The lift cylinder pushes on a cross member between two scissor arms. A pair of lugs, one each side of the cylinder's eye, joins its 20 mm pin to that member. Design the lug.

Put the origin on the pin, with x along the arms toward the member and y up.
- The member is a 50 mm square tube. Its near face is at x = 50, its underside at y = -8.
- With the platform down, a rib crosses above, from x = 12 to 42, its underside falling from y = 26.5 to 25.4. The arms bow by some millimetres when a load lifts off, so leave room.

At the relief pressure each lug takes 10.2 kN. The force points 54 degrees above x at the start of the lift and 7 degrees at the top. The pin must run true through both lugs. 400 a year, outdoors.

At the start most of the force points upward, 50 mm from the member, so the lug works as a short bracket. I cut it from 12 mm S355. A notch fits the member's lower corner: one edge welds to the near face, and a foot 40 mm long and 14 mm deep runs underneath.

Just before the face the lug is 38 mm deep. The upward 8.2 kN bends it there with 0.41 kN m, or 142 MPa; with the direct push it is about 160.

Round the pin the radius is 22 mm. Toward the member the top edge drops to 16 mm above the pin, because the rib comes down there. At the rib's nearer corner the lug still reaches 18.5 mm, which leaves about 8 mm for the arms to bow.

The hole is cut small and reamed to 20 mm through both lugs once they are welded.

CAD program (CadQuery, mm):

```python
"""Head lug. The pin is the origin; the notch takes the cross member's lower corner. The low top edge clears the deck's middle rib as the arms bow at lift-off."""

import cadquery as cq

MEMBER = (50, 50, 6)
SLEEVE = (60, 35, 4.5)  # channel; it goes over the arm with 1 mm to spare
PIN_D = 20
MEMBER_ALONG, EYE_ALONG, EYE_UP = 70, -5, 38  # from the crossing, along and across the inner arms
LUG_T = 12
LUG_R = 22
HEAD_LUG_TOP = 16  # above the pin

face, under = MEMBER_ALONG - MEMBER[0] / 2 - EYE_ALONG, SLEEVE[0] / 2 - EYE_UP
lug = (
    cq.Workplane("XY")
    .polyline([(0, HEAD_LUG_TOP), (0, -LUG_R), (face + 40, -LUG_R), (face + 40, under), (face, under), (face, HEAD_LUG_TOP)])
    .close()
    .extrude(LUG_T)
    .union(cq.Workplane("XY").circle(LUG_R).extrude(LUG_T))
    .faces(">Z")
    .workplane(origin=(0, 0, 0))
    .hole(PIN_D)
)

result = lug
```
